Four arms carry the motors of a target drone. They break often, so they must be cheap: 8,000 a year, plus spares. Take x from the drone's middle and z from the box's top rim.

- Box wall: at x = 38.1, 76 mm wide, down to z = −30.5. M3 screws come through it at y = ±20, z = −16 and −25, and reach 4.8 mm out.
- Motor: axis at x = 112, base 22 mm across, 4 mm thick, on top. Four M3 x 8 screws from below on a 16 mm circle must not pass through the base. Its central retaining screw needs a 7 mm hole.
- On the wall, below z = −13, sit grommets, 20.4 mm wide together and 1.2 mm proud; on one wall a cable tie reaches 7 mm to one side and 4.4 mm out. Leads or a latch, up to 11.4 mm wide, run outward below z = −16.7. The arm must lift off over them.

Load: 100 N at the motor, up or down. Outdoors.

At 8,000 a year and more, injection moulding gives the cheapest arm, and PA6-GF30 the stiffness and toughness. The shape follows the bending: 30.5 mm deep at the wall, arching up to a 4.5 mm pad, which stops the motor screws 0.5 mm short of the base's far side.

Pockets from below leave a 2.5 mm top skin and thin walls, and a triangular window splits the arm into two legs. Near the motor the outer walls are 2.8 mm and a middle rib 4.4 mm. The weakest section, at the pockets' outer end, sees 100 x 23 / 50 = 46 MPa, about half of what the moist material bears.

The 5 mm root wall takes four heat-set M3 inserts in 4 mm holes. A recess 24 mm wide and 4.8 mm deep clears the grommets and the tie, and a slot 12.5 mm wide the leads or latch. Both are open below, so the arm lifts straight off.

Walls have 1 degree of draft; a slide forms the root face.

The part in CadQuery (millimetres):

```python
"""Arm."""

from math import cos, hypot, radians, sin, sqrt, tan
import cadquery as cq

BOX = 76.2
TUBE_H = 30.5
M3_CLEAR = 3.4
FACE = BOX / 2
REACH = 112
ROOT_HALF, ROOT_LAND = 30.5, 1
NECK_X, NECK_HALF = 90, 7
PAD_R, PAD_T = 12.5, 4.5
HEEL_X, ARCH_X = 42, 100  # the underside sweeps up between these
WINDOW_X, WINDOW_TIP, WINDOW_HALF, WINDOW_R = 44.5, 77, 15, 1.5
EDGE_R, DRAFT = 1, 1
WALL, SKIN, ROOT_T = 1.6, 2.5, 5  # cored from below
POCKET_HALF, POCKET_R = 23.5, 0.5
NECK_WALL, RIB_T = 2.8, 4.4
RECESS_W, SLOT_W, SLOT_TOP = 24, 12.5, -16.5  # open below, so that the arm lifts off latch, leads and cable tie
INSERT_D, BOLT_Y, BOLT_Z = 4, 20, (-16, -25)  # M3 heat-set inserts; their screws are turned from inside the box
MOTOR_PCD, RETAINER_D = 16, 7  # the 16 x 16 M3 face of 22 mm motors, measured across opposite holes

DEPTH = TUBE_H + 1  # drafted prisms are deeper than the arm
SPREAD = DEPTH * tan(radians(DRAFT))  # what a drafted wall moves over that depth


def turned(x, y, degrees):
    a = radians(degrees)
    return x * cos(a) - y * sin(a), x * sin(a) + y * cos(a)


SIDES = (0, 90, 180, 270)
MOTOR_SCREWS = [turned(MOTOR_PCD / 2, 0, a + 45) for a in SIDES]
BOLTS = [(y, z) for z in BOLT_Z for y in (-BOLT_Y, BOLT_Y)]


def cone_down(x, y, r, spread, z=0):
    """A drafted round post under the level z."""
    return cq.Workplane(
        obj=cq.Solid.makeCone(r, r + spread, DEPTH, cq.Vector(x, y, z), cq.Vector(0, 0, -1))
    )


def prism_down(points, z=0):
    """A straight prism under the level z."""
    return cq.Workplane("XY", origin=(0, 0, z)).polyline(points).close().extrude(-DEPTH)


def window_core(z=0, wall=0):
    """The window, or the window with a wall around it, which narrows as it goes down."""
    outline = cq.Wire.makePolygon(
        [(WINDOW_X, -WINDOW_HALF, z), (WINDOW_TIP, 0, z), (WINDOW_X, WINDOW_HALF, z)], close=True
    )
    outline = outline.fillet(WINDOW_R, outline.Vertices())
    if wall:
        outline = outline.offset2D(wall)[0]
    return cq.Workplane(obj=outline).toPending().extrude(-DEPTH, taper=DRAFT)


def arm_blank():
    """Concave flanks from the root to the neck, and out again to the motor pad."""
    back, rise = FACE - 10, ROOT_HALF - NECK_HALF
    flank = ((NECK_X - FACE - ROOT_LAND) ** 2 + rise ** 2) / (2 * rise)
    flare = ((REACH - NECK_X) ** 2 + NECK_HALF ** 2 - PAD_R ** 2) / (2 * (PAD_R - NECK_HALF))

    root = (
        cq.Workplane("YZ", origin=(back, 0, 0))
        .polyline([
            (-ROOT_HALF, 0), (ROOT_HALF, 0),
            (ROOT_HALF + SPREAD, -DEPTH), (-ROOT_HALF - SPREAD, -DEPTH),
        ])
        .close()
        .extrude(NECK_X - back)
    )
    wedge = prism_down([(NECK_X, -NECK_HALF - flare), (REACH, 0), (NECK_X, NECK_HALF + flare)])
    pad = cone_down(REACH, 0, PAD_R, SPREAD).cut(wedge)
    neck = wedge
    for side in (-1, 1):
        root = root.cut(cone_down(NECK_X, side * (NECK_HALF + flank), flank, -SPREAD))
        neck = neck.cut(cone_down(NECK_X, side * (NECK_HALF + flare), flare, -SPREAD))
    return root.union(neck).union(pad)


def arm_body():
    """The outside of the arm with its window and motor holes."""
    body = arm_blank().cut(window_core()).faces(">Z").edges().fillet(EDGE_R)
    behind = cq.Workplane("YZ", origin=(FACE, 0, 0)).rect(4 * ROOT_HALF, 4 * TUBE_H).extrude(-20)
    motor = cq.Workplane("XY", origin=(REACH, 0, 1))
    retainer = motor.circle(RETAINER_D / 2).extrude(-DEPTH - 2)
    screws = motor.pushPoints(MOTOR_SCREWS).circle(M3_CLEAR / 2).extrude(-DEPTH - 2)
    return body.cut(behind).cut(retainer).cut(screws)


def below_arm(margin=25):
    """All that lies under the arm's arched lower edge."""
    x0, x1, floor = FACE - margin, REACH + PAD_R + margin, -TUBE_H - margin
    return (
        cq.Workplane("XZ")
        .moveTo(HEEL_X, -TUBE_H)
        .lineTo(x0, -TUBE_H)
        .lineTo(x0, floor)
        .lineTo(x1, floor)
        .lineTo(x1, -PAD_T)
        .lineTo(ARCH_X, -PAD_T)
        .tangentArcPoint((HEEL_X, -TUBE_H), relative=False)
        .close()
        .extrude(ROOT_HALF + margin, both=True)
    )


def pocket_bank(x0, x1, y):
    """A block from x0 to x1 whose drafted inner wall starts at y."""
    return (
        cq.Workplane("YZ", origin=(x0, 0, 0))
        .polyline([
            (y, -SKIN), (ROOT_HALF, -SKIN),
            (ROOT_HALF, -SKIN - DEPTH), (y - SPREAD, -SKIN - DEPTH),
        ])
        .close()
        .extrude(x1 - x0)
    )


def arm_pockets():
    """Two deep pockets beside the window, which run out as grooves under the neck."""
    root_x, neck_y, shoulder_x = FACE + ROOT_T, NECK_HALF - NECK_WALL, WINDOW_X + WINDOW_R
    rise = POCKET_HALF - neck_y
    flank = ((NECK_X - root_x) ** 2 + rise ** 2) / (2 * rise)
    flank_y = neck_y + flank

    ends = (
        cq.Workplane("XZ")
        .polyline([
            (root_x, -SKIN), (NECK_X, -SKIN),
            (NECK_X + SPREAD, -SKIN - DEPTH), (root_x - SPREAD, -SKIN - DEPTH),
        ])
        .close()
        .extrude(ROOT_HALF + 1, both=True)
    )
    pocket = (
        pocket_bank(root_x - 1, shoulder_x, WINDOW_HALF)
        .union(pocket_bank(shoulder_x, NECK_X + 1, RIB_T / 2))
        .intersect(ends)
        .cut(cone_down(NECK_X, flank_y, flank, -SPREAD, -SKIN))
        .cut(window_core(-SKIN, WALL))
    )

    # round the two corners at the end of the groove
    r = 1.5 * POCKET_R
    x, far = NECK_X - r, NECK_X + 3
    low, high = RIB_T / 2 + r, flank_y - sqrt((flank + r) ** 2 - r ** 2)
    corners = [
        (low, [(x, low), (x, low - 3), (far, low - 3), (far, low)]),
        (high, [(x, high), (far, high), (far, flank_y), (NECK_X, flank_y)]),
    ]
    for y, points in corners:
        sector = prism_down(points, -SKIN)
        pocket = pocket.cut(sector).union(cone_down(x, y, r, SPREAD, -SKIN).intersect(sector))

    pocket = pocket.faces(">Z").edges().fillet(POCKET_R)
    return [pocket, pocket.mirror("XZ")]


def root_hollows():
    """Recess, slot and insert holes in the face that lies on the tube."""
    foot = cq.Workplane("YZ", origin=(FACE, 0, -TUBE_H))
    recess = cq.Sketch().rect(RECESS_W, 2 * (TUBE_H - SKIN)).vertices().fillet(WALL).reset()
    slot = cq.Sketch().rect(SLOT_W, 2 * (TUBE_H + SLOT_TOP)).vertices().fillet(WALL).reset()
    return [
        foot.placeSketch(recess).extrude(WINDOW_X - FACE - WALL, taper=DRAFT),
        foot.placeSketch(slot).extrude(WINDOW_X - FACE + 1, taper=DRAFT),
        cq.Workplane("YZ", origin=(FACE, 0, 0))
        .pushPoints(BOLTS)
        .circle(INSERT_D / 2)
        .extrude(ROOT_T + 0.1),
    ]


arm = arm_body()
for hollow in [below_arm(), *arm_pockets(), *root_hollows()]:
    arm = arm.cut(hollow)

result = arm
```
